Background: a flat screwdriver that folds into the channel handle of a pair of pliers, 200,000 a year. Datum: its axle, with the tool closed and pointing along +x.

Requirements:
- Tip to ISO 2380, 6.5 x 1.2 mm, square to the handle in use.
- Turns on a 3.97 mm barrel in a 2 mm wide place in the stack.
- Closed, it lies between the channel floor at y = -6.1 and the folded pliers' nose. The nose starts at x = 22.5, 5.4 mm above the axle line, and comes down to 0.7 mm above it at x = 41.
- Closed, it rests on a lug at (12, -3).
- A sprung tooth from below locks it open. The tooth is 2.6 mm wide at its tip, 4.55 mm from the axle, and widens 4° a side. It must clear the closed tool when another is locked.
- Opened by fingernail; the neighbour's nail hook at x = 14 must stay reachable.
- 50 N across the tip; wet use.

A 6.5 mm tip just fits between floor and nose about 41 mm out, but its middle then lies 2.75 mm below the axle line. So the blade droops. The lock notch is placed for a 185° swing, and the tip is cut about 5° off square, so it stands square to the handle when locked.

It is blanked from 2 mm stainless 420 and hardened to 50 HRC. The tip is ground to 1.2 mm with 4° faces that run out into the full thickness.

The notch matches the tooth's taper. Its floor is 3.9 mm from the axle, 0.65 mm beyond the tooth, which keeps the tooth clear of the R0.5 corners. 50 N at 41 mm puts about 400 N on its flank. On the closed side a flat at 4.35 mm clears the tooth by 0.2 mm.

A spur with an undercut for the nail rises just short of the folded nose, and a dip behind it leaves the neighbour's hook free.

The model, in FreeCAD:

```python
"""Large driver."""

import FreeCAD as App
import Part
from FreeCAD import Vector
from math import radians, sin, tan

TANG_R, LOCK_R, FLAT_R, NOTCH_R, TOOTH_W, TOOTH_TAPER = 5.7, 4.55, 4.35, 3.9, 2.6, 4
ROOT_R = 0.5  # in the corners of the notch, below the tooth's reach


def flank(r):
    """Half the width of tooth and notch, at r from the axle."""
    return TOOTH_W / 2 + (r - LOCK_R) * tan(radians(TOOTH_TAPER))


AXLE = (87.5, 0.9)
BORE = 4
PIN = (75.5, -4.3)
TOOTH_X, AXLE_Y = AXLE[0] - PIN[0], AXLE[1] - PIN[1]
LUG_R = 2.2
BLADE_T = 2
SPINE = 6.5
REST = LUG_R - AXLE_Y
DRIVER_SWING = 185  # the driver droops to clear the folded jaws, and swings past 180, to point nearly along the handle
NOTCH = [(flank(NOTCH_R), NOTCH_R, ROOT_R), (flank(SPINE + 1), SPINE + 1), (-flank(SPINE + 1), SPINE + 1), (-flank(NOTCH_R), NOTCH_R, ROOT_R)]
KICK = [(0, -FLAT_R), (6.5, -FLAT_R, 3), (TOOTH_X - 1.4, REST, 3), (TOOTH_X + 1.4, REST, 3)]
HEEL = (0, SPINE)
DIP = [(14.5, 5, 2), (12.5, SPINE, 2), HEEL]  # lets a nail reach the neighbour's hook


def hook(x):
    """An undercut in the spine for a nail; those of one stack are staggered."""
    return [(x - 0.7, 3.7, 0.8), (x + 0.7, SPINE, 0.6)]


def spur(x):
    return [*hook(x), (x - 1.9, SPINE, 0.8), (x - 3.5, 4.6, 2)]


LARGE_TIP = [(40.6, -6), (41.2, 0.5)]  # ISO 2380 blade, 6.5 x 1.2, square to the handle when locked
LARGE_DRIVER = [*KICK, (20, -2.6, 10), *LARGE_TIP, *spur(21.5), *DIP]


def run_out(start, end):
    return 2 * end[0] - start[0], 2 * end[1] - start[1]


LARGE_EDGE = [run_out(*LARGE_TIP[::-1]), run_out(*LARGE_TIP)]


def profile(corners, z):
    """A closed outline of (x, y) or (x, y, corner radius), as a face at height z."""
    points = [Vector(c[0], c[1], z) for c in corners]
    edges = []
    first = last = None
    for i, corner in enumerate(corners):
        point, r = points[i], corner[2] if len(corner) > 2 else 0
        back = (points[i - 1] - point).normalize()
        ahead = (points[(i + 1) % len(points)] - point).normalize()
        half = back.getAngle(ahead) / 2
        start, end = point + back * (r / tan(half)), point + ahead * (r / tan(half))
        if i:
            edges.append(Part.LineSegment(last, start).toShape())
        else:
            first = start
        if r:
            middle = point + (back + ahead).normalize() * (r / sin(half) - r)
            edges.append(Part.Arc(start, middle, end).toShape())
        last = end
    edges.append(Part.LineSegment(last, first).toShape())
    return Part.Face(Part.Wire(edges))


def wedge(edge, z, angle):
    """What the wheel takes off along one edge."""
    slope, way = tan(radians(angle)), Vector(*edge[1]) - Vector(*edge[0])
    top = 1.2
    origin = Vector(*edge[0], z)
    inward = Vector(-way.y, way.x, 0).normalize()
    section = [(-0.05, -0.05 * slope), (top / slope, top), (-0.05, top)]
    points = [origin + inward * x + Vector(0, 0, y) for x, y in section]
    return Part.Face(Part.makePolygon(points + points[:1])).extrude(way)


def blank(corners, swing=180, notch=NOTCH):
    """An implement's outline with its tang: a flat that biases it shut, a round rim, the lock notch and its heel."""
    flat = Part.makeBox(2 * TANG_R, TANG_R, 2 * BLADE_T, Vector(-TANG_R, -FLAT_R - TANG_R, -BLADE_T))
    tang = Part.makeCylinder(TANG_R, BLADE_T, Vector(0, 0, -BLADE_T / 2)).cut(flat)
    blade = profile(corners, -BLADE_T / 2).extrude(Vector(0, 0, BLADE_T))
    gap = profile(notch, -BLADE_T).extrude(Vector(0, 0, 2 * BLADE_T))
    gap = gap.rotated(Vector(0, 0, 0), Vector(0, 0, 1), 180 - swing)
    bore = Part.makeCylinder(BORE / 2, 2 * BLADE_T, Vector(0, 0, -BLADE_T))
    return tang.fuse(blade).removeSplitter().cut(gap).cut(bore)


bevel = wedge(LARGE_EDGE, 0.6, 4)
driver = blank(LARGE_DRIVER, DRIVER_SWING).cut(bevel).cut(bevel.mirror(Vector(0, 0, 0), Vector(0, 0, 1)))

result = driver.removeSplitter()
Part.show(result)
```
